After the user zeroes a turn counter, a swinging carrier must go back to its stop by itself. This spring does it. The carrier turns on an 8 mm shaft; take the shaft's axis as datum, forward and up positive.

The fixed case offers an edge at 1.5 mm back and 10.9 mm up, in a notch 2 mm wide. The carrier offers an edge at 3.7 mm back and 10 mm down, at rest; it then swings 33° in the sense that carries a forward point upward. Between two walls of the carrier there is 12 mm along the shaft; the notch's middle lies 1.6 mm from the right-hand wall, seen from the front. Figure drums, 16.5 mm in radius, turn 18.4 mm forward and 21.1 mm down; clear them.

At rest the spring should hold the carrier with about 0.12 N m, and the torque should rise by no more than half over the swing. Dry, indoors. 5,000 a year.

A torsion coil round the shaft uses room that is free anyway. Wire of 1.2 mm on a 10.4 mm mean diameter leaves 0.6 mm all round the shaft. The swing winds the coil up, but it shrinks by only about 0.15 mm.

With 6.1 turns the rate is about 0.10 N m per radian, so the 33° swing adds 0.06 N m, half of the starting torque. Fewer turns would exceed that. At 1.3 mm pitch the coil is 9 mm long and fits between the walls, with the turns just clear of each other.

Two straight legs, 10.5 mm long, leave the coil at a tangent and bear on the two edges. At full swing the moving one clears the drums by 1 mm. This is the fitted shape; the wire is coiled so that the legs must be wound about 68° to reach it, which gives the 0.12 N m. Full-swing stress is about 1,050 MPa, which calls for spring steel.

The part in CadQuery (millimetres):

```python
"""Return spring."""

from math import acos, atan2, cos, degrees, hypot, radians, sin
import cadquery as cq


def polar(r, angle, at=(0, 0)):
    return at[0] + r * cos(radians(angle)), at[1] + r * sin(radians(angle))


MODULE = 1
PINION_Z, WHEEL_Z, CRANK_Z, TAKEOFF_Z = 19, 38, 76, 48
COUNTER_Z = 60  # one count for each turn of the spindle
TO_LAY, TO_CRANK, TO_AXLE = 212, 282, 0
SPINDLE = (0, 162)
LAY = polar(MODULE * (PINION_Z + WHEEL_Z) / 2, TO_LAY, SPINDLE)
CRANK = polar(MODULE * (PINION_Z + CRANK_Z) / 2, TO_CRANK, LAY)
SWELL = 0.2  # room for the nylon counter gear in damp air
AXLE = polar(MODULE * (TAKEOFF_Z + COUNTER_Z) / 2 + SWELL, TO_AXLE, CRANK)
PIVOT_AT = 131
PIVOT_R = 28
PIVOT = polar(PIVOT_R, PIVOT_AT, AXLE)
BODY_T = 1.5
BRIDGE_EDGE = (-3.7, -10)
LIP_Y = 22
LIP_Z = 134
WIRE = 1.2
COIL_R = 5.2
COILS = 6
COIL_PITCH = 1.3
SPRING_LEG = 10.5
NOTCH = 2
LIP_EDGE = (LIP_Y - NOTCH - PIVOT[0], LIP_Z - BODY_T - PIVOT[1])
SPRING_IN, SPRING_OUT = [degrees(atan2(z, y) + side * acos((COIL_R + WIRE / 2) / hypot(y, z))) % 360 for (y, z), side in ((BRIDGE_EDGE, -1), (LIP_EDGE, 1))]
SPRING_TURNS = COILS + (SPRING_IN - SPRING_OUT) / 360


def spring_path():
    coil = cq.Wire.makeHelix(COIL_PITCH, SPRING_TURNS * COIL_PITCH, COIL_R).Edges()[0]
    start, end = coil.startPoint(), coil.endPoint()
    leg_in = cq.Edge.makeLine(cq.Vector(COIL_R, -SPRING_LEG, 0), start)
    leg_out = cq.Edge.makeLine(end, end + cq.Vector(*polar(SPRING_LEG, 90 + 360 * SPRING_TURNS)))
    path = cq.Wire.assembleEdges([leg_in, coil, leg_out])
    return path.moved(cq.Location(cq.Vector(0, 0, 0), cq.Vector(0, 0, 1), SPRING_OUT))


path = spring_path()
leg_end = cq.Vector(*polar(COIL_R, SPRING_OUT)) - cq.Vector(*polar(SPRING_LEG, SPRING_OUT + 90))
leg_dir = cq.Vector(*polar(1, SPRING_OUT + 90))
spring = (
    cq.Workplane(cq.Plane(origin=leg_end, normal=leg_dir))
    .circle(WIRE / 2)
    .sweep(path, transition="transformed")
)

result = spring
```
